- Job: a coloured cover for the back of a toy figure's trunk, which also keeps a turning tail knob from being pulled out.
- Datum: floor z = 0, seam plane y = 0, back at -y; mm.
- Body beneath: ovals of half width x half depth 23.4 x 23.6 at z 18, about 19.7 x 18.6 at z 39. The recess is 1.6 deep and runs from z 10.8 to 53.5 at the middle.
- Body holes, 2.0 across: (±11.5, 15), inner face y -16.6; (±6.5, 45), inner face y -11.3.
- Knob on the y axis at z 21: 12.7 across, with a flange 15.7 across whose outer face is at y -21.5. It turns in a cup 16.1 across.
- Arms: round drops up to 10.3 in radius, hung from (±13.2, 55) and leaning out 17 degrees.
- A front cover meets it at the seam.
- Load: 90 N pull on the knob.
- Indoors, much handled; 100,000 a year.

The cover must keep its colour and hold 90 N with no screw in sight. It is ABS, injection-moulded in its colour, 1.5 mm thick, which leaves 0.1 mm under it in the recess.

Four pegs of 1.8 mm pass through the body and are heat-staked to heads 3 mm across and 0.8 mm high. The knob pulls at z 21, so the lower pair takes 90 x (45 - 21) / 30 = 72 N. That is 36 N on 2.5 mm², or 14 MPa.

A collar 15.9 mm across reaches into the cup and stops at y -21.7, which gives the flange 0.2 mm of play. Its opening is 13.3 mm, so inside its chamfered edge it bears on the flange over a ring 0.9 mm wide, and it clears the knob by 0.3 mm.

The armholes follow the arms with 0.15 mm of play. Hem and neckline are shallow arcs, drafted like the pegs so that the cover leaves its mould rearward.

The part in build123d (millimetres):

```python
"""Rear shirt, drawn with its pegs staked; staked = False gives it as it is moulded."""

import functools
import math
from build123d import *

REAR = -1
SIDES = (1, -1)
DRAFT = 0.6
TAPER = math.tan(math.radians(DRAFT))
CLEAR = 45  # a depth that lies outside every shell
LEAD = 0.4
TRUNK = ((0, 20.2, 14.5), (2, 21.4, 17.8), (5, 22.8, 21.2), (9, 24, 23.7), (13, 24.7, 24.9), (18, 25, 25.2),
         (24, 24.7, 24.8), (31, 23.5, 23.3), (39, 21.4, 20.3), (46, 19.1, 17.1), (54, 15.7, 12.7), (60, 12.7, 9))
HEM, NECKLINE = (24.8, 14.1, 11.2), (15.3, 54.4, 53.3)
SHIRT_T = 1.5
SEAM_GAP = 0.1
SHIRT_PEGS = ((11.5, 15, 16.6), (6.5, 45, 11.3))  # x, z and depth of the seat
PEG_D = 1.8
STAKE_D = 3
STAKE_H = 0.8
ARM_ROOT, ARM_LEAN = (13.2, 55), 17
ARM = ((1.2, 3.7), (7, 6.6), (12, 8.4), (16, 9.5), (20.5, 10.2), (24.5, 10.3), (28.5, 9.9), (32, 8.6), (35.3, 5.5), (37.1, 0))
ARM_PLAY = 0.15
KEY_GAP = 0.25
CONTROL_Z, MIC_Z, MIC_HOLE = 21, 37, 1.5
BUTTON_D = 11.5
BUTTON_FACE = 24.1
KNOB_D = 12.7
KNOB_BASE = 24
KNOB_GAP = 0.3
KNOB_SEAT = 21.7
KNOB_PLAY = 0.2
KNOB_FLANGE = 15.7
RIGHT_ARM = Location((ARM_ROOT[0], 0, ARM_ROOT[1]), (0, -ARM_LEAN, 0))
ARM_PLACES = (RIGHT_ARM, Rot(0, 0, 180) * RIGHT_ARM)


def pin(x, z, d, tip, root, taper=TAPER, lead=0):
    """A round boss or hole along y, d across at its tip and drafted toward its root; lead: a chamfer on its tip."""
    length = abs(root - tip)
    plane = Plane((x, tip, z), x_dir=(0, 0, -1), z_dir=(0, root - tip, 0))
    body = Solid.make_cone(d / 2, d / 2 + length * taper, length, plane) if taper else Solid.make_cylinder(d / 2, length, plane)
    return body.chamfer(lead, None, body.faces().sort_by_distance(plane.origin)[0].edges()) if lead else body


def ball(face_d, sag):
    """The radius of an arc, from its chord and its rise."""
    return (face_d ** 2 / 4 + sag ** 2) / (2 * sag)


@functools.cache
def trunk(side, inset=0, rows=TRUNK):
    """Oval sections lofted upward, smooth on that side."""
    course = Edge.make_spline([Vector(wide, deep, z) for z, wide, deep in rows])
    with BuildPart() as body:
        for k in range(19):
            at, way = course @ (k / 18), course % (k / 18)
            wide, deep = at.X - inset * math.hypot(1, way.X / way.Z), at.Y - inset * math.hypot(1, way.Y / way.Z)
            with BuildSketch(Plane.XY.offset(at.Z)):
                turns = [math.radians(18 * n - 90 * side) for n in range(20)]
                add(Face(Wire([Edge.make_spline([Vector(wide * math.cos(t), deep * math.sin(t)) for t in turns], periodic=True, parameters=list(range(21)))])))
        loft()
    return body.part


@functools.cache
def band(side, gap=0):
    """What lies between hem and neckline on that side, drafted."""
    with BuildPart() as body:
        for y in (-1, CLEAR):
            ends = []
            with BuildSketch(Plane.XZ.offset(-side * y)):
                with BuildLine():
                    for (wide, edge, middle), way in ((HEM, -1), (NECKLINE, 1)):
                        r, low = ball(2 * wide, edge - middle), middle + way * (gap + y * TAPER)
                        x = HEM[0] + 3
                        ends.append(ThreePointArc((-x, low + r - math.sqrt(r * r - x * x)), (0, low), (x, low + r - math.sqrt(r * r - x * x))))
                    for end in (0, 1):
                        Line(ends[0] @ end, ends[1] @ end)
                make_face()
        loft(ruled=True)
    return body.part


@functools.cache
def drop(inset=0, top=ARM[0][0], arc=360):
    """An arm's body, hanging down its own z from the shoulder; top: where it is cut off."""
    ways = [Vector(0.55, -1).normalized(), Vector(-1, 0)]
    course = Edge.make_spline([Vector(r, -s) for s, r in ARM], tangents=ways, scale=False)
    points = [course @ (k / 12) + (course % (k / 12)).cross(Vector(0, 0, 1)) * inset for k in range(13)]
    first = points[0] - ways[0] * (top + points[0].Y) / ways[0].Y
    with BuildPart() as body:
        with BuildSketch(Plane.XZ.rotated((0, 0, -arc / 2))):
            with BuildLine():
                Spline(first, *[p for p in points if p.Y < -top - 1], tangents=ways, tangent_scalars=(1, 1))
                Polyline(points[-1], (0, 0.2 - top), first)
            make_face()
        revolve(axis=Axis.Z, revolution_arc=arc)
    return body.part


def arm_rooms():
    """What the shirt leaves free for the arms."""
    return [place * drop(-ARM_PLAY, -1) for place in ARM_PLACES]


def half(side):
    """All that lies on that side of the seam."""
    return Solid.make_box(4 * CLEAR, 2 * CLEAR, 5 * CLEAR, Plane((-2 * CLEAR, (side - 1) * CLEAR, -CLEAR)))


def shirt_pegs():
    return [(s * x, z, deep) for x, z, deep in SHIRT_PEGS for s in SIDES]


def stake_length():
    """How far a peg stands out before it is staked."""
    return STAKE_H * (STAKE_D / PEG_D) ** 2


def shirt_inside(side, staked):
    """A shirt half before its outside is shaped: edges, armholes, lining and pegs."""
    with BuildPart() as pegs:
        for x, z, deep in shirt_pegs():
            if staked:
                add([pin(x, z, PEG_D, side * deep, side * CLEAR), pin(x, z, STAKE_D, side * (deep - STAKE_H), side * deep, 0)])
            else:
                add(pin(x, z, PEG_D - 2 * stake_length() * TAPER, side * (deep - stake_length()), side * CLEAR, lead=LEAD))
        if side == REAR:  # the collar that keeps the knob in
            add(pin(0, CONTROL_Z, KNOB_FLANGE + KNOB_PLAY, -KNOB_SEAT, -CLEAR, lead=LEAD))
    with BuildPart() as inside:
        add(band(side))
        add(Pos(0, side * SEAM_GAP / 2) * half(side), mode=Mode.INTERSECT)
        add(trunk(side, SHIRT_T), mode=Mode.SUBTRACT)
        add(arm_rooms(), mode=Mode.SUBTRACT)
        add(pegs.part)
    return inside.part


def shirt_holes(side):
    if side == REAR:
        return [pin(0, CONTROL_Z, KNOB_D + 2 * KNOB_GAP, -KNOB_BASE + 3, -CLEAR)]
    mic_face = 20.5
    return [pin(0, CONTROL_Z, BUTTON_D + 2 * KEY_GAP, BUTTON_FACE - 3, BUTTON_FACE - 0.2, 0), pin(0, CONTROL_Z, BUTTON_D + 2 * KEY_GAP, BUTTON_FACE - 0.2, BUTTON_FACE + 3, 0.6),
            pin(0, MIC_Z, MIC_HOLE, mic_face - 3, mic_face, 0), pin(0, MIC_Z, MIC_HOLE, mic_face, mic_face + 3, 0.5)]


staked = True
side = REAR
staked = staked

with BuildPart() as cover:
    add(shirt_inside(side, staked))
    add(trunk(side), mode=Mode.INTERSECT)
    add(shirt_holes(side), mode=Mode.SUBTRACT)

result = cover.part
```
